When a child forces the legs of our walking toy, the gear train has to let go before it breaks. Your part is the fixed half of that clutch.

It sits on a steel shaft, on a knurl 3.3 mm across and 3.5 mm long that ends at a 4 mm shoulder. Take the shoulder as datum. Beyond it a nylon gear turns loosely on the shaft, and a spring presses it toward you with 13 N, rising by 3.6 N for each mm it is pushed back. The gear's face will be cut to match yours.

The clutch must drive at 40 mN·m and slip below 100, in either direction. Greased friction is 0.1 to 0.2; the gear's bore and teeth add some drag.

There is room for 17 mm across, and the gearbox wall is 4.0 mm from the shoulder. 200,000 a year.

Flat friction faces would slip far too early: 13 N x 0.2 x 4 mm is only 10 mN·m. Ridges that the gear has to climb give more from the same spring.

I use six, 0.6 mm high with 30° flanks on both sides, between 3.2 and 5.1 mm radius. Lifting the gear 0.6 mm raises the spring to 15 N. Then 15 N x 4.15 mm x tan(30° + 6°) is 45 mN·m at a friction of 0.1, and 55 at 0.2. Drag in the gear adds to that and still leaves it well under 100. The ridges widen with the radius, so their flanks bear along their whole length as they climb.

The piece is moulded in acetal, which slides well on nylon. An 11 mm disc carries the ridges. A 7 mm sleeve, 3.8 mm long in all, is pressed over the knurl with 0.1 mm of grip. The shoulder stops it, and so sets the spring's length.

CAD program (build123d, mm):

```python
"""Clutch hub. It is pressed over the knurl up to the shaft's shoulder, which sets the spring's length.
The shoulder lies at z = -3.6, and the gear beyond it, toward +z."""

import math
from build123d import *

GRIP = 0.1
GEAR_HUB_END = 7.4
OUTPUT_WHEEL = (-3.6, -0.6)
CLUTCH_D, CLUTCH_T, CLUTCH_SLEEVE_D = 11, 2, 7
CLUTCH_RIDGES, RIDGE_RADII, RIDGE_H, RIDGE_TOP, RIDGE_FLANK = 6, (3.2, 5.1), 0.6, 0.6, 30  # top and flank at the mean radius
HUB_SEAT_D = 3.3
DOWN = (Align.CENTER, Align.CENTER, Align.MAX)


def ridges(longer=0):
    """The clutch's ridges, or their grooves; they widen with the radius, so that their flanks bear all along as they climb."""
    foot, mean = RIDGE_TOP / 2 + RIDGE_H / math.tan(math.radians(RIDGE_FLANK)), sum(RIDGE_RADII) / 2
    section = ((-foot, 0), (foot, 0), (RIDGE_TOP / 2, RIDGE_H), (-RIDGE_TOP / 2, RIDGE_H))
    with BuildPart() as ridge:
        for radius in (RIDGE_RADII[0] - longer, RIDGE_RADII[1] + longer):
            with BuildSketch(Plane.YZ.offset(radius)):
                Polygon(*((y * radius / mean, OUTPUT_WHEEL[0] + z) for y, z in section), align=None)
        loft(ruled=True)
    return [Rot(0, 0, 360 * k / CLUTCH_RIDGES) * ridge.part for k in range(CLUTCH_RIDGES)]


with BuildPart() as hub:
    with Locations((0, 0, OUTPUT_WHEEL[0])):
        Cylinder(CLUTCH_D / 2, CLUTCH_T, align=DOWN)
        Cylinder(CLUTCH_SLEEVE_D / 2, GEAR_HUB_END + OUTPUT_WHEEL[0], align=DOWN)
    add(ridges())
    Hole((HUB_SEAT_D - GRIP) / 2)

result = hub.part
```
